- One of two equal long walls of a hollow column that carries a welding robot's boom. 80 a year.
- Datum: middle of the foot edge. The wall stands on a base plate at height 0 and ends under a cap at 2,489 mm.
- Two end walls, 10 mm thick, meet its inner face; their outer faces are 960 mm apart.
- A 20 mm bulkhead has its underside at 1,669 mm. Its three tabs, each 165 mm wide and 315 mm apart, reach 5 mm into the wall from its inner face.
- A 42 mm cable bundle passes through at 40 mm right and 2,004 mm up; two 10 mm hoses at 55 mm left and 1,934 mm up. Edges there get rubber trim.
- A shelf on the outside, 864 mm up, carries 2.6 kN at 300 mm from the wall.
- The boom bends the column by 32 kN·m in the wall's plane.

The column's bending hardly loads this wall. With the end walls it makes a 960 × 760 mm box, and 32 kN·m gives about 3 MPa. The shelf decides more, because it pulls on the wall square to its face: a 5 mm plate would be eight times softer there. I take 10 mm S235.

Laser cutting gives outline, slots and windows in one run. The three slots are 167 × 20.4 mm, so the bulkhead's tabs drop in and hold the box square. They fill half the wall's thickness and leave the rest for plug welds from outside.

The upper window is 190 × 176 mm with 20 mm corners, and spans 1,906 to 2,082 mm, so bundle and hoses pass with room for the trim. A second window of the same size lies lower down. The plate is symmetrical from left to right, so one drawing serves both sides.

CAD program (build123d, mm):

```python
"""Column side, laid flat: x runs along the wall and y up it. The origin is at floor level, 266 mm below the middle of the foot edge."""

import math
from collections import namedtuple
from build123d import *

Thread = namedtuple("Thread", "pitch head key clearance counterbore")
Holes = namedtuple("Holes", "name side level spots d depth through tap tap_depth pitch sink sink_d reamed", defaults=(0, 0, 0, 0, 0, False))
Plate = namedtuple("Plate", "thickness outline cutouts holes", defaults=((), ()))  # a cutout is (x, y, d) or an outline
METRIC = {3: Thread(0.5, 5.5, 2.5, 3.4, 6), 4: Thread(0.7, 7, 3, 4.5, 8), 5: Thread(0.8, 8.5, 4, 5.5, 9.5), 6: Thread(1, 10, 5, 6.6, 11),
          8: Thread(1.25, 13, 6, 9, 14.5), 10: Thread(1.5, 16, 8, 11, 17.5), 12: Thread(1.75, 18, 10, 13.5, 20),
          16: Thread(2, 24, 14, 17.5, 26), 20: Thread(2.5, 30, 17, 22, 33)}


def grid(us, vs):
    return [(u, v) for u in us for v in vs]


def both(half, about=0):
    return about - half, about + half


def oblong(us, vs, radius=0):
    """The outline of a rectangle; an outline is a list of corners (u, v, radius)."""
    return [(us[0], vs[0], radius), (us[1], vs[0], radius), (us[1], vs[1], radius), (us[0], vs[1], radius)]


def tapped(name, side, level, spots, size, length, through=False, pitch=0, depth=0):
    pitch = pitch or METRIC[size].pitch
    return Holes(name, side, level, spots, size - pitch, depth or length + (0 if through else 3 * pitch), through, size, length, pitch)


def stepped(start, *steps):
    """The points (diameter, level) of a stepped shaft or bore: each step is a diameter and the level where it ends."""
    levels = [start, *(end for _, end in steps)]
    return [(d, level) for k, (d, _) in enumerate(steps) for level in levels[k:k + 2]]


GUIDE_H = 48
BED_H = 20
TABLE, BLOCK_SEAT = 30, 2
TABLE_GAP = GUIDE_H - BLOCK_SEAT
TRAY_ANCHOR = 40
TROUGH_X = -880
BEAM_H = 150
SLEEPER = Plate(20, oblong((-980, 1000), both(110), 15), [(x, y, 30) for x, y in grid((-740, 945), both(55))] + [oblong(both(48, TROUGH_X), both(22, TRAY_ANCHOR), 10)],
                [tapped("earth screw", "+Z", 20, [(945, 0)], 8, 20, True)])
TRACK_BED = SLEEPER.thickness + BEAM_H
SLIDE_Z = TRACK_BED + BED_H + TABLE_GAP
COLUMN_X = 480
COLUMN_FOOT = SLIDE_Z + TABLE
COLUMN_TOP = 2755
WALL = 10
BULKHEAD_Z = 1935
TAB = 165
TAB_X = (-315, 0, 315)
TAB_SLOT = (BULKHEAD_Z - 0.2, BULKHEAD_Z + 20.2)
WINDOW = (95, 88, 20)
WINDOW_Z = (1405, 2260)


def window(size, at=(0, 0), inset=0):
    return oblong(both(size[0] - inset, at[0]), both(size[1] - inset, at[1]), size[2] - inset)


COLUMN_SIDE = Plate(WALL, oblong(both(COLUMN_X), (COLUMN_FOOT, COLUMN_TOP)), [window(WINDOW, (0, z)) for z in WINDOW_Z] + [oblong(both(TAB / 2 + 1, x), TAB_SLOT) for x in TAB_X])
ADD = Mode.ADD
CUT = Mode.SUBTRACT


def point(axis, level, spot=(0, 0)):
    u, v = spot
    return Vector({"X": (level, u, v), "Y": (u, level, v), "Z": (u, v, level)}[axis[-1]])


def way(side):
    return point(side, -1 if side[0] == "-" else 1)


def across(axis, level):
    """The sketch plane across an axis, on which a spot keeps its two numbers."""
    return {"X": Plane.YZ, "Y": Plane.XZ, "Z": Plane.XY}[axis[-1]].offset(-level if axis[-1] == "Y" else level)


def toward(side, level=0, spot=(0, 0), spin=0):
    """The place whose z points to that side."""
    return Location(Plane(point(side, level, spot), (0, 1, 0) if side[-1] == "X" else (1, 0, 0), way(side))) * Rot(0, 0, spin)


def shape(outline):
    """The sketch of an outline with rounded corners, or of a circle (u, v, d)."""
    if isinstance(outline, Face):
        return outline
    if isinstance(outline, tuple):
        return Face(Wire.make_circle(outline[2] / 2, Plane((*outline[:2], 0))))
    corners, ends, edges = [Vector(u, v) for u, v, _ in outline], [], []
    for a, b, c, (*_, radius) in zip(corners[-1:] + corners, corners, corners[1:] + corners[:1], outline):
        back, on = (a - b).normalized(), (c - b).normalized()
        half = math.radians(back.get_angle(on)) / 2
        ends.append([b + d * (radius / math.tan(half)) for d in (back, on)])
        if radius:
            edges.append(Edge.make_three_point_arc(ends[-1][0], b + (back + on).normalized() * (radius / math.sin(half) - radius), ends[-1][1]))
    edges += [Edge.make_line(p[1], q[0]) for p, q in zip(ends, ends[1:] + ends[:1]) if (p[1] - q[0]).length > 1e-6]
    return Face(Wire.combine(edges, 1e-5)[0])


def prism(outline, axis, start, end, mode=ADD):
    extrude(across(axis, start) * shape(outline), abs(end - start), point(axis, end - start).normalized(), mode=mode)


def turned(points, axis="Z", spot=(0, 0), mode=ADD):
    """A half section of points (diameter, level) or (diameter, level, radius), revolved."""
    at = toward("+" + axis, 0, spot)
    half = shape([(p[0] / 2, p[1], p[2] if len(p) > 2 else 0) for p in points])
    revolve(at * (Plane.XZ * half), Axis(at.position, way(axis)), mode=mode)


def drilled(*groups, tip=0.18):
    """Holes with their counterbores, threads at the major diameter, and the drill's point where they are blind."""
    for h in groups:
        steps = [(h.sink_d, -h.sink)] * bool(h.sink) + [(h.tap, -h.tap_depth)] * bool(h.tap) + [(h.d, -h.depth)] * (h.depth > h.tap_depth)
        with BuildPart(mode=Mode.PRIVATE) as tool:
            turned([(0, 0), *stepped(0, *steps), (0, -h.depth - (0 if h.through or h.d > 25 else tip * h.d))])
        add([toward(h.side, h.level, spot) * tool.part for spot in h.spots], mode=CUT)


def flat_plate(plate):
    prism(plate.outline, "Z", 0, plate.thickness)
    for cutout in plate.cutouts:
        prism(cutout, "Z", 0, plate.thickness, CUT)
    drilled(*plate.holes)


with BuildPart() as part:
    flat_plate(COLUMN_SIDE)

result = part.part
```
